Fingers on both sides of a carton gripper keep a layer of cartons from sliding out sideways while a robot swings it. Heights are from the middle of the tube that carries the finger.

- Mount: a flat upright face, 50.8 mm square, with two M6 threads at mid-height, 13 mm to either side. The opposite face is 908 mm away.
- The layer is 800 mm wide and 80 to 120 mm high; its top hangs 109 mm below the tube's middle. The finger must hold the upper half or more of every carton.
- When the gripper comes down, the finger has to steer in a carton that stands out, and then dips between conveyor rollers with 60 mm gaps.
- One finger may have to push a whole layer: 350 N at the cartons' mid-height.
- No edge may cut cardboard or hands.
- Knocks are common, so it should be cheap to replace. Yearly need: 2,400.

I take a strip of 7.94 mm 5052-H32 sheet, laser cut with two 6.6 mm holes and bent once. It is 50.8 mm wide, like its mount, which leaves 4.6 mm on each side in the roller gap.

The strip starts at the mount's upper edge and runs straight for 205 mm, to 70 mm below the cartons' top. The last 50 mm flare outward by 15°. That opens the mouth by 13 mm a side and steers a carton in. The tip ends 228 mm below the tube's middle.

Thickness follows from the push. The strip is weakest at its screw holes, where 37.6 mm of width remain. The tallest cartons push 169 mm below them: 350 N × 169 mm on 37.6 × 7.94 mm gives 150 MPa, against a yield of about 190. A 6 mm strip would see 260 MPa and stay bent. Tumbling rounds the cut edges.

CAD program (FreeCAD, mm):

```python
"""Side guide. Y is the height from the tube's middle; Z points outward from the mount's face."""

import math
import FreeCAD as App
import Part
from FreeCAD import Vector

CLEAR = {3: 3.4, 4: 4.5, 5: 5.5, 6: 6.6, 8: 9, 10: 11, 12: 13.5, 16: 17.5, 20: 22, 24: 26}
BAR = 50.8
JAW_T = 7.94
JAW_BEND = 14
FINGER = (205, 15, 50)  # straight length, flare, length of the flare; the fingers pass between conveyor rollers, and outside an 800 mm pallet


def polar(radius, angle, centre=(0, 0)):
    return (centre[0] + radius * math.cos(math.radians(angle)), centre[1] + radius * math.sin(math.radians(angle)))


def outline(corners):
    """A closed wire in the YZ plane through corners (y, z) or (y, z, radius)."""
    points, ends, edges = [Vector(0, c[0], c[1]) for c in corners], [], []
    for k, (corner, p) in enumerate(zip(corners, points)):
        if len(corner) < 3:
            ends.append((p,))
            continue
        a = (points[k - 1] - p).normalize()
        b = (points[(k + 1) % len(points)] - p).normalize()
        r, half = corner[2], a.getAngle(b) / 2
        ends.append((p + a * (r / math.tan(half)), p + (a + b).normalize() * (r / math.sin(half) - r), p + b * (r / math.tan(half))))
    for k, end in enumerate(ends):
        edges.append(Part.LineSegment(ends[k - 1][-1], end[0]).toShape())
        if len(end) > 1:
            edges.append(Part.Arc(*end).toShape())
    return Part.Wire(edges)


FINGER_SCREWS = [Vector(x, 0, 0) for x in (-13, 13)]

(straight, flare, tip), t = FINGER, JAW_T
knee = BAR / 2 - straight
end = polar(tip, 180 - flare, (knee, 0))
shape = [(BAR / 2, 0), (BAR / 2, t), (knee + t * math.tan(math.radians(flare / 2)), t, JAW_BEND), polar(t, 90 - flare, end), end, (knee, 0, JAW_BEND + t)]

profile = Part.Face(outline(shape))
profile.translate(Vector(-BAR / 2, 0, 0))
guide = profile.extrude(Vector(BAR, 0, 0))
guide = guide.cut([Part.makeCylinder(CLEAR[6] / 2, t + 2, s - Vector(0, 0, 1)) for s in FINGER_SCREWS])

result = guide
Part.show(result)
```
